This tank holds 18 L of crop spray under a drone's hub; 300 a year. Datum: the ground below the hub's centre, y forward. It hangs from four fittings with 20 mm pilots and 56 mm flanges at (±87.3, ±157.8), z = 556, carrying about 480 N in all at full thrust. The filler's 60 mm pilot and 72 mm flange go at (0, 330), z = 581, forward of the hub; its skirt stops filling at z = 480. At z = 305 come a 35 mm outlet hole at (−42, 0), and 12 mm holes at (46, ±29), (74, ±29), (−18, 46) and (30, 46) for pump and sensor. All fittings are welded in. Cross tubes overhead limit it to z = 585, and legs at y = ±118 to x = ±215. It must drain fully, show its level and stand chemicals and sun.

A large hollow piece at 300 a year suits rotomoulding, and HDPE resists crop chemicals, welds well and is milky enough to show the level. Plain HDPE turns brittle in the sun, so the powder must be a UV-stabilised grade, left uncoloured. The wall is an even 2.5 mm.

The body is 402 mm square at the top. Below z = 408 it tapers to 190 x 144 mm, so liquid runs down to the outlet's level; the floor is flat, so the last of it needs a tilt. A 96 mm wide ridge runs forward to y = 378 as a spout for the filler. Its 12 mm edge radii leave a flat just 72 mm wide, the flange's size.

Hollows in both sides and the rear break up the large flat walls, and a half-round boss stands under the rear one's lip. The body's walls lean so that the mould draws. A small ledge on the front, at z = 483, marks the fill.

The holes for the fittings are drilled after cooling, so shrinkage doesn't move them. The shell holds well over 18 L, which makes the filler's skirt essential.

The part in CadQuery (millimetres):

```python
"""Tank."""

import math
import cadquery as cq

TANK_WALL = 2.5
TANK_BOTTOM, TANK_TOP, RIDGE_TOP = 305, 556, 581
TANK_ROWS = [(TANK_BOTTOM, 95, 72, 26), (408, 192, 192, 38), (TANK_TOP, 201, 201, 38)]  # height, half width, half length, corner
TANK_EDGE, TANK_BLEND = 14, 6
TANK_LUG_D, TANK_LUG_Z, TANK_LUG_FACE = 76, 536, 191
RECESS_W, RECESS_TOP, RECESS_FLOOR, RECESS_LEAN, RECESS_R = 216, 522, 178, 3, 10
RIDGE_W, RIDGE_START, SPOUT_END, SPOUT_UNDER, SPOUT_CHIN, SPOUT_EDGE = 96, -150, 378, 420, 468, 12
NECK_Y = 330
NECK_HOLE = 60
SUMP_HOLE = 35
SUMP_X = -42
FILL_Z, FILL_MARK_X, FILL_MARK_STEP = 483, (80, 140), 0.6  # the 18 litre mark, on the front
HANGER_AT = (64.5, 168)
HANGER_TURN = 24
SHOE_REACH = 25
HANGER_BOSS, PUMP_BOSS = (56, 20, 15.5, 8.5, 16), (20, 12, 13.5, 3.2, 13)
HANGER_BOSS_H = 4
INSERT_FLANGE = (14, 1)
SHOE_Z = TANK_TOP + HANGER_BOSS_H + INSERT_FLANGE[1]
PUMP_FOOT_XS = (46, 74)
PUMP_FOOT_Y = 29
SENSOR_AT = (6, 46)
SENSOR_EAR = 24
Z = cq.Vector(0, 0, 1)
BOTH = (-1, 1)
SHOE_AT = [cq.Location((s * HANGER_AT[0], t * HANGER_AT[1], SHOE_Z), (0, 0, 90 - s * (90 + t * HANGER_TURN))) for s in BOTH for t in BOTH]
TANK_BOLTS = [(shoe * cq.Location((SHOE_REACH, 0, 0))).toTuple()[0][:2] for shoe in SHOE_AT]
PUMP_SCREWS = [(x, s * PUMP_FOOT_Y) for x in PUMP_FOOT_XS for s in BOTH]
SENSOR_SCREWS = [(SENSOR_AT[0] + s * SENSOR_EAR, SENSOR_AT[1]) for s in BOTH]


def rod(d, start, end):
    way = cq.Vector(end) - cq.Vector(start)
    return cq.Solid.makeCylinder(d / 2, way.Length, cq.Vector(start), way)


def new_edges(body, *originals):
    """The edges where the originals meet in the body: those that lie on no edge of the originals."""
    old = cq.Compound.makeCompound([e for original in originals for e in original.edges().vals()])
    return body.edges().filter(lambda e: cq.Vertex.makeVertex(*e.positionAt(0.5).toTuple()).distance(old) > 0.01)


def tank_shell(wall):
    """The tank's main body, lofted through rounded rectangles; with wall, the room inside it."""
    def moved_in(k, i):
        """Where the side view's corner at row k lies when its two faces move in by the wall."""
        slopes = [(b[i] - a[i]) / (b[0] - a[0]) for a, b in zip(TANK_ROWS, TANK_ROWS[1:])]
        above = slopes[min(k, len(slopes) - 1)]
        if k in (0, len(slopes)):
            rise = -wall if k else wall
        else:
            rise = wall * (math.hypot(1, slopes[k - 1]) - math.hypot(1, above)) / (slopes[k - 1] - above)
        return TANK_ROWS[k][0] + rise, TANK_ROWS[k][i] - wall * math.hypot(1, above) + above * rise

    sections = [
        cq.Sketch()
        .rect(2 * moved_in(k, 1)[1], 2 * moved_in(k, 2)[1])
        .vertices()
        .fillet(row[3] - wall)
        .moved(cq.Location(cq.Vector(0, 0, moved_in(k, 2)[0])))
        for k, row in enumerate(TANK_ROWS)
    ]
    body = cq.Workplane("XY").placeSketch(*sections).loft(ruled=True)
    for k in range(len(TANK_ROWS)):
        level = moved_in(k, 2)[0]
        body = (
            body.edges()
            .filter(lambda e: abs(e.startPoint().z - level) + abs(e.endPoint().z - level) < 1e-3)
            .fillet(TANK_EDGE - wall)
        )
    return body


def tank_spout(wall):
    """The ridge along the tank's top, which runs out forward to carry the filler neck."""
    half = RIDGE_W / 2 - wall
    side = (
        cq.Workplane("YZ", origin=(-half, 0, 0))
        .polyline([(RIDGE_START - 4, SPOUT_UNDER), (TANK_ROWS[1][2] - 30, SPOUT_UNDER), (SPOUT_END, SPOUT_CHIN), (SPOUT_END, RIDGE_TOP), (RIDGE_START, RIDGE_TOP)])
        .close()
    )
    if wall:
        side = side.offset2D(-wall, "intersection")
    return side.extrude(2 * half).edges().fillet(SPOUT_EDGE - wall)


def tank_recess(wall):
    """The hollow in three sides of the tank, all but the front, as it lies toward -y."""
    lean = math.tan(math.radians(RECESS_LEAN))
    sections = []
    for z in (TANK_BOTTOM, RECESS_TOP + wall):
        near, half = wall - RECESS_FLOOR + (RECESS_TOP - z) * lean, RECESS_W / 2 + wall + (RECESS_TOP - z) * lean / 2
        points = [(half, near), (-half, near), (-half - 20, near - 60), (half + 20, near - 60)]
        sections.append(cq.Wire.makePolygon([cq.Vector(x, y, z) for x, y in points], close=True))
    return (
        cq.Workplane(obj=cq.Solid.makeLoft(sections, True))
        .edges()
        .filter(lambda e: e.Center().z > TANK_BOTTOM + 1 and e.Center().y > -RECESS_FLOOR - 40)
        .fillet(RECESS_R + wall)
    )


def tank_lug(wall):
    """The half-round boss under the lip of the rear hollow."""
    lug = rod(TANK_LUG_D - 2 * wall, (0, wall - TANK_LUG_FACE, TANK_LUG_Z), (0, 20 - RECESS_FLOOR, TANK_LUG_Z))
    upper = cq.Workplane("XY", origin=(0, -RECESS_FLOOR, TANK_LUG_Z)).box(2 * TANK_LUG_D, 2 * TANK_LUG_D, TANK_LUG_D, centered=(True, True, False))
    return cq.Workplane(obj=lug).faces("<Y").edges().fillet(TANK_BLEND - wall).cut(upper)


def fill_mark():
    """A ledge on the front wall, which runs out upward so that the mould draws."""
    (low, _, near, _), (high, _, far, _) = TANK_ROWS[1:]
    lean = (far - near) / (high - low)
    wall, top = near + (FILL_Z - low) * lean, FILL_Z + 1.5 * FILL_MARK_STEP / lean
    return (
        cq.Workplane("YZ", origin=(FILL_MARK_X[0], 0, 0))
        .polyline([(wall - 1, FILL_Z), (wall + FILL_MARK_STEP, FILL_Z), (wall + FILL_MARK_STEP + (top - FILL_Z) * lean / 4, top), (wall - 1, top)])
        .close()
        .extrude(FILL_MARK_X[1] - FILL_MARK_X[0])
    )


def tank_body(wall):
    """The outside of the tank, or with wall the room inside it."""
    shell = tank_shell(wall)
    recesses = [tank_recess(wall).rotate((0, 0, 0), (0, 0, 1), angle) for angle in (0, 90, -90)]
    body = shell
    for recess in recesses:
        body = body.cut(recess)
    hollowed = new_edges(body, shell, *recesses).fillet(TANK_BLEND - wall)

    spout = tank_spout(wall)
    spouted = new_edges(hollowed.union(spout), hollowed, spout).fillet(TANK_BLEND + wall)

    lug = tank_lug(wall)
    body = spouted.union(lug)
    if wall:
        return new_edges(body, spouted, lug).fillet(1.4 * wall)
    return body.union(fill_mark())


TANK_HOLES = [(NECK_HOLE, (0, NECK_Y, RIDGE_TOP), -Z), (SUMP_HOLE, (SUMP_X, 0, TANK_BOTTOM), Z), *[(HANGER_BOSS[1], (x, y, TANK_TOP), -Z) for x, y in TANK_BOLTS],
              *[(PUMP_BOSS[1], (x, y, TANK_BOTTOM), Z) for x, y in PUMP_SCREWS + SENSOR_SCREWS]]

tank = tank_body(0).cut(tank_body(TANK_WALL))
for d, place, inward in TANK_HOLES:
    tank = tank.cut(cq.Workplane(obj=rod(d, place, cq.Vector(place) + inward * (2 * TANK_WALL))))

result = tank
```
